Rain and dust must not creep under a drone's canopy. Please design the seal between its rim and the flat metal deck.

When eight screws hold the canopy down, its 1 mm thick rim stands 2 mm above the deck. The rim follows the outer line of two overlapping polygons, both symmetrical about x = 0 (mm from the craft's centre, y aft). Right-hand corners:

- First: (25,-170), (42,-185), (110,-174), (122,-166), (123,-155), (96,-114), (81,-70), (50,-40), (50,92), (108,127), (152,141), (153,161), (141,183), (88,191), (0,196)
- Second: (12,-190), (47,-183), (64,-135), (64,125), (32,180)

The canopy comes off for repairs and goes back on the same seal. Service is at −10 to 40 °C. We build 300 craft a year.

The thin canopy rim can't press hard without bowing between its screws, so the seal has to be soft. Open-cell foam would soak up rain and leak, so I use soft closed-cell EPDM foam sheet 3 mm thick. In the 2 mm gap it is squeezed by a third, which takes up small waves in the rim.

The shape is one closed ring, laser-cut from flat sheet. It has no joints where water could enter, and needs no tool. Its outer edge lies 0.5 mm outside the rim line and its inner edge 4 mm inside. The 1 mm rim therefore lands fully on foam, even if the canopy sits a little off its place.

The ring is glued to the deck, so it stays put when the canopy is lifted.

CAD program (FreeCAD, mm):

```python
"""Gasket."""

import FreeCAD as App
import Part
from FreeCAD import Vector


def both_x(half):
    """A whole outline from the corners (x, y) of its +x half."""
    return [*half, *[(-x, y) for x, y in reversed(half) if x]]


GASKET_T = 3
GASKET_EDGES = (-0.5, 4)
SHOULDER_PLAN = both_x([(25, -170), (42, -185), (110, -174), (122, -166), (123, -155), (96, -114), (81, -70), (50, -40), (50, 92), (108, 127), (152, 141), (153, 161), (141, 183), (88, 191), (0, 196)])
SPINE_PLAN = both_x([(12, -190), (47, -183), (64, -135), (64, 125), (32, 180)])


def inset(corners, by):
    """An anticlockwise polygon with each side moved inward."""
    points = [Vector(x, y, 0) for x, y in corners]
    out = []
    for k, p in enumerate(points):
        a = p - points[k - 1]
        b = points[(k + 1) % len(points)] - p
        a.normalize()
        b.normalize()
        out.append(p + Vector(-a.y - b.y, a.x + b.x, 0) * (by / (1 + a.dot(b))))
    return out


def flat(points, thickness):
    face = Part.Face(Part.makePolygon(points + points[:1]))
    return face.extrude(Vector(0, 0, thickness))


outer, inner = GASKET_EDGES
result = flat(inset(SHOULDER_PLAN, outer), GASKET_T).fuse(flat(inset(SPINE_PLAN, outer), GASKET_T))
for plan in (SHOULDER_PLAN, SPINE_PLAN):
    result = result.cut(flat(inset(plan, inner), GASKET_T))
result = result.removeSplitter()

Part.show(result)
```
